Users bolt grippers to this piece, the outermost part of a robot's wrist. Its neighbour is a gearbox output 60 mm across, with ten M3 threads on a 54 mm circle, 36° apart from 0°; take that output's face as z = 0. The tool face must lie at z = 10. A fixed seal ring ends at z = -2.5. Tools need a 20 mm H7 centring bore, and on the same 54 mm circle, halfway between the M3 screws, eight M4 threads and two opposite 4 mm dowel holes. The gearbox holds grease, reached through a 16 mm rubber plug that snaps into a 3 mm wall on the axis. The load is 10 kg with its centre 100 mm out, and 33 N·m of peak twist. Tools are changed often, in splashes. Make 400 a year.

Repeated tool changes wear threads and the centring bore, so the flange is C45 steel, nickel plated against splashes. It is turned from bar, and the hole ring is then made on a mill.

The disc is 63 mm across. A rim reaches 2 mm back over the gearbox output and centres on it with 0.02 mm of play, which leaves 0.5 mm to the seal ring. The ten M3 heads are sunk in 6 mm counterbores, 3.5 deep, so the tool face stays clear; 6.5 mm of steel remains under them. At 33 N·m each screw's share is 33 / 0.027 / 10 = 122 N, which friction between the clamped faces carries.

The M4 threads are 7 mm deep and the dowel holes 6 mm, all blind. The centre is recessed 2 mm over 45 mm. The 20 mm bore goes 5 mm deeper and leaves the 3 mm wall that the grease plug needs.

The model, in OpenSCAD:

```openscad
// Tool flange. z points to the tool, and is counted from inside the wrist: the gearbox output's face lies at z = 86, and the tool face at z = 96.

$fn = 96;

FLANGE_OUT = 96;

PITCH = 0.7;  // M4
CLEAR = 3.4;  // M3
LEAD = 0.5;  // lead-in chamfer
POINT = tan(20);
PLAY = 0.02;
eps = 0.01;

// J6 gear
spline_d = 60;
spline_pcd = 54;
face = 86;

FLANGE_D = 63;
FLANGE_THICK = 12;
FLANGE_RECESS = [45, 2];  // diameter, depth
FLANGE_BORE = [20, 5];
HEAD_D = 6;
HEAD_DEEP = 3.5;
GREASE_D = 16;
FLANGE_BACK = FLANGE_OUT - FLANGE_THICK;

TOOL_D = 4;  // tapped holes and dowels
TAPPED_DEEP = 7;
DOWEL_DEEP = 6;

function spaced(count, start = 0) = [for (k = [0 : count - 1]) start + 360 * k / count];

// Places its children on a bolt circle in the tool face.
module bolt_circle(pcd, angles) {
    for (a = angles)
        rotate([0, 0, a])
            translate([pcd / 2, 0, FLANGE_OUT])
                children();
}

// A blind hole down from z = 0, of full size to `depth`, with its pilot drilled on to `drilled_to`.
module blind_hole(d, depth, drill, drilled_to) {
    r = d / 2;
    pilot = drill / 2;
    rotate_extrude()
        polygon([
            [0, -drilled_to - pilot * POINT],
            [pilot, -drilled_to],
            [pilot, -depth],
            [r, -depth],
            [r, eps],
            [0, eps]
        ]);
}

module tapped(d, depth) {
    blind_hole(d, depth, d - PITCH, depth + 2.5 * PITCH);
}

module reamed(d, depth) {
    blind_hole(d, depth, d - 0.2, depth + 1);
}

// Its centre bore is the 20 H7 of ISO 9409-1.
module flange_body() {
    r = FLANGE_D / 2;
    pilot = (spline_d + PLAY) / 2;
    recess = FLANGE_RECESS[0];
    bore = FLANGE_BORE[0];
    floor_z = FLANGE_OUT - FLANGE_RECESS[1];
    bore_z = floor_z - FLANGE_BORE[1];

    rotate_extrude($fn = 192)
        polygon([
            // outside, from the bottom up
            [r - LEAD, FLANGE_BACK],
            [r, FLANGE_BACK + LEAD],
            [r, FLANGE_OUT - 0.8],
            [r - 0.8, FLANGE_OUT],
            // inside, from the top down
            [recess / 2 + LEAD, FLANGE_OUT],
            [recess / 2, FLANGE_OUT - LEAD],
            [recess / 2, floor_z],
            [bore / 2 + LEAD, floor_z],
            [bore / 2, floor_z - LEAD],
            [bore / 2, bore_z],
            [GREASE_D / 2, bore_z],
            [GREASE_D / 2, face],
            [pilot, face],
            [pilot, FLANGE_BACK + LEAD],
            [pilot + LEAD, FLANGE_BACK]
        ]);
}

module flange_features() {
    thick = FLANGE_OUT - face;
    between = spaced(10, 18);

    // J6 spline screws, with their counterbores
    bolt_circle(spline_pcd, spaced(10)) {
        translate([0, 0, -thick - eps])
            cylinder(d = CLEAR, h = thick + 2 * eps);
        translate([0, 0, -HEAD_DEEP])
            cylinder(d = HEAD_D, h = HEAD_DEEP + eps);
    }

    // tool
    bolt_circle(spline_pcd, [for (k = [0 : 9]) if (k % 5 != 2) between[k]])
        tapped(TOOL_D, TAPPED_DEEP);

    // tool dowels
    bolt_circle(spline_pcd, [between[2], between[7]])
        reamed(TOOL_D, DOWEL_DEEP);
}

module tool_flange() {
    difference() {
        flange_body();
        flange_features();
    }
}

tool_flange();
```
